A pool robot's dirt basket has a sloping top through which water leaves. This is the filter sheet for that face. The plastic frame is moulded over it, which also fixes it.

Measured along the slope from a line 2.8 in front of the front edge of the face (taken as sharp), and sideways from the middle of the face, in mm:
- Windows to cover: two rows, from 12.9 to 41.9 and from 59.1 to 84.9, together reaching ±100 sideways.
- Flat area available: 5.4 to 93, and ±111.
- Two handle bosses, 9.1 across and 9.8 along the slope, pass through the face at 50.5, ±52.
- The sheet lies flat on the mould core, at most 0.3 thick.
- It must hold back grains of 200 µm and pass water freely.
- Chlorinated water, and rinsing with a garden hose.
- 20,000 a year.

One sheet covers both rows of windows, so there is a single piece to place in the mould. It is woven PET mesh with 180 µm openings, 0.3 mm thick, cut from the roll on a steel-rule die.

The sheet runs from 8.6 to 88.2 along the slope and ±104 across, which makes it 79.6 by 208 mm. That laps the windows by 3 to 4 mm on every side, enough for the frame to grip the edge, and stays inside the flat area so that no edge curls up at a wall.

Two holes, 10 mm across, let the handle bosses through. Plastic can then flow into them unhindered, and the screw wells inside stay free of mesh. The corners are rounded to 2 mm, which spares the die and leaves no loose threads at a point.

The model, in CadQuery:

```python
"""Top mesh."""

import math
import cadquery as cq

SIDES = (-1, 1)
BASKET_X = (-6, 85.2)
BASKET_TOP = (189, 153)
MESH_T = 0.3
MESH_HOLE = 10
HANDLE_X = 41
HANDLE_HALF = 52

TOP_RAKE = math.degrees(math.atan2(BASKET_TOP[0] - BASKET_TOP[1], BASKET_X[1] - BASKET_X[0]))

MESH_ALONG = lambda x: (x - BASKET_X[0]) / math.cos(math.radians(TOP_RAKE))
TOP_MESH_HOLES = [(MESH_ALONG(HANDLE_X), side * HANDLE_HALF) for side in SIDES]
points = [(MESH_ALONG(2), -104), (MESH_ALONG(76), -104), (MESH_ALONG(76), 104), (MESH_ALONG(2), 104)]
holes = TOP_MESH_HOLES

panel = (
    cq.Workplane("XY")
    .polyline(points)
    .close()
    .extrude(MESH_T)
    .edges("|Z")
    .fillet(2)
    .faces(">Z")
    .workplane(origin=(0, 0, 0))
    .pushPoints(holes)
    .hole(MESH_HOLE)
)

result = panel
```
